- Lift-off cover over a film-wrapping mechanism; the operator watches through it.
- Datum: centre of the rising piece, at table top; x right, y rearward, in mm.
- Pegs 8 across and 15 high locate it: inside at (12, -162), (156, 35), (-8, 165); outside at (169, 35).
- Highest moving parts: screw heads 13 across, up to z 100, at (0, 0) and (49, -49). Knobs reach z 81 at (-20, -84) and (84, 20).
- Left, a fixed guard ends on an upright plane through (-18, -158) and (-64, 173). Beyond it stands a machine head.
- Packs leave toward the front right at 45 degrees, in a chute 78 wide with sides 25 high.
- Safety switches at (22, 162) and (62, -159) need 6 mm magnets at z 10.
- A stand's corner is at (114, 130). Its film roll, 176 across when full, has its axis at x 254, z 202 and runs from y -68 to 68. The roll's hood starts at x 125, with its lower edge at z 254.
- A sealing plate at 150 degrees Celsius lies flush in the table, its centre at (27, -27).
- Quantity: 150 a year.

A clear shell with a spout would need several glued joints if made from flat sheet. At 150 a year one vacuum-forming tool pays, and an injection mould doesn't. PETG forms readily and stays clear. The wall is 2 mm.

The sides lean in by 4 mm over 87 mm so that the shell leaves its tool. Its shoulder is 87 mm high, enough for the knobs but not for the screw heads. Over those a smaller crown rises to 137 mm.

The left edge is trimmed along the fixed guard's plane, with a gap of 0.5 mm. The shell then lifts straight up beside the head. Its spout meets a full film roll after about 107 mm; the rim passes the screw heads at 100 mm, and from there the cover comes forward. A spout covers the start of the chute, and its routed mouth clears the chute's sides. Magnets sit in front and behind, so tipping the cover either way opens a switch.

The mouth is 82 mm wide and 47 mm high. With only an open chute in it, a hand could reach the hot sealing plate, about 155 mm inside. ISO 13857 asks for 850 mm behind such an opening. So the chute's designer is asked for a closed tunnel, 78 mm wide and 45 mm high outside, that starts 10 mm inside the mouth and runs 700 mm on from it: 155 + 700 = 855 mm. The packs stand up to 36 mm high in the chute, and pass under its roof. The chute ends about 270 mm past the mouth at present, so it grows by 430 mm. The tunnel must be fixed so that only a tool takes it off, and the machine must not run without it. The cover's mouth drops over the tunnel, with a gap of 2 mm at the sides and above.

The part in CadQuery (millimetres):

```python
"""Wrapper cover, drawn in the machine's coordinates: the brief's datum is at (457.95, 249.95, 908). Lifts off beside the head. It has a magnet in front and one behind, so that a switch opens whichever way it is tipped."""

import math
import cadquery as cq

PITCH = 76
TEETH = 8
STEP = 360 / TEETH
POCKET_R = 106
LOOP_Y = 175
DRIVER = (155 + 3 * PITCH, LOOP_Y)


def polar(r, angle, about=(0, 0)):
    return about[0] + r * math.cos(math.radians(angle)), about[1] + r * math.sin(math.radians(angle))


LIFTER = polar(POCKET_R, STEP, DRIVER)
WRAPPER = cq.Location((*LIFTER, 0), (0, 0, 1), -STEP)
MAGNET_BORE = 6.1
TRIM = 0.1  # left free at a formed piece's seat
TABLE_Z = 908
TABLE_EDGE = 200
COVER_PLAN = [(337, 195), (452, 80), (548, 80), (622, 154), (622, 305), (504, 423), (402, 423), (337, 358)]
COVER_Z = (995, 1045)
COVER_WALL = 2
SEAM_TURN = 8  # the seam lets the cover lift off beside the head
COVER_SEAM = cq.Plane(origin=(440, 92, 0), xDir=(0, 0, 1), normal=(*polar(1, SEAM_TURN), 0))
COVER_SWITCHES, COVER_MAGNET_Z = [(480, 412), (520, 91)], TABLE_Z + 10
SPOUT_V, SPOUT_MOUTH = (-54, 78), (-41, 41, TABLE_Z - 20, TABLE_Z + 47, 4)  # the mouth leaves 2 round the chute's tunnel, which is 78 wide and 45 high


def outline(points, r, z):
    """A polygon with rounded corners, at height z."""
    wire = cq.Wire.makePolygon([cq.Vector(x, y, z) for x, y in points], close=True)
    return wire.fillet2D(r, wire.Vertices())


def rect(x0, x1, y0, y1, r, z):
    return outline([(x0, y0), (x1, y0), (x1, y1), (x0, y1)], r, z)


def inset(points, by, r, z):
    """A convex plan drawn in on all sides."""
    ways = [(cq.Vector(*b) - cq.Vector(*a)).normalized() for a, b in zip(points, [*points[1:], points[0]])]
    shifts = [(a + b) * (by / (1 + a.dot(b))) for a, b in zip([ways[-1], *ways], ways)]
    return outline([(x - s.y, y + s.x) for (x, y), s in zip(points, shifts)], r, z)


def loft(foot, top):
    return cq.Workplane(obj=cq.Solid.makeLoft([foot, top], True))


def cover_spout(wall, past):
    foot, top = [
        rect(140, TABLE_EDGE - 1 - lean, SPOUT_V[0] + lean, SPOUT_V[1] - lean, 9 - wall, z).moved(WRAPPER)
        for z, lean in ((TABLE_Z - past, wall - past * 0.047), (TABLE_Z + 64 - wall, wall + 3))
    ]
    return loft(foot, top).faces(">Z").edges().fillet(6 - wall)


def cover_body(wall, past=0):
    (shoulder, top), crown = COVER_Z, [(428, 178), (470, 136), (540, 136), (572, 168), (572, 325), (545, 352), (428, 352)]
    body = (
        loft(
            inset(COVER_PLAN, wall - past * 0.047, 18 - wall + past * 0.047, TABLE_Z - past),
            inset(COVER_PLAN, wall + 4, 14 - wall, shoulder - wall),
        )
        .faces(">Z").edges().fillet(6 - wall)
        .union(loft(inset(crown, wall, 22 - wall, shoulder - wall), inset(crown, wall + 4, 18 - wall, top - wall)))
        .faces(">Z").edges().fillet(10 - wall)
    )
    crown_foot = body.faces("|Z").faces(">Z[1]").val().innerWires()[0].Edges()
    body = body.newObject(crown_foot).fillet(3 + wall)

    spout = cover_spout(wall, past)
    skins = [piece.val().Shells()[0] for piece in (body, spout)]

    def in_seam(edge):
        """Whether an edge lies where the spout meets the body, above the table."""
        middle = edge.positionAt(0.5)
        point = cq.Vertex.makeVertex(*middle.toTuple())
        return middle.z > TABLE_Z + 1 and all(point.distance(skin) < 0.01 for skin in skins)

    return body.union(spout).edges().filter(in_seam).fillet(3 + wall)


def cover_shell():
    below = cq.Workplane("XY", origin=(480, 250, TABLE_Z + TRIM)).rect(500, 500).extrude(-20)
    return cover_body(0).cut(cover_body(COVER_WALL, 1)).cut(below)


beyond_seam = cq.Workplane(COVER_SEAM).workplane(offset=0.5).rect(3000, 3000).extrude(-300)

y0, y1, z0, z1, mouth_r = SPOUT_MOUTH
mouth = (
    cq.Workplane("YZ", origin=(170, (y0 + y1) / 2, (z0 + z1) / 2))
    .rect(y1 - y0, z1 - z0)
    .extrude(40)
    .edges("|X")
    .fillet(mouth_r)
)

part = cover_shell().cut(beyond_seam).cut(cq.Workplane(obj=mouth.val().moved(WRAPPER)))
for (x, y), way in zip(COVER_SWITCHES, (1, -1)):
    part = part.cut(cq.Workplane("XZ", origin=(x, y, COVER_MAGNET_Z)).circle(MAGNET_BORE / 2).extrude(-way * 20))

result = part
```
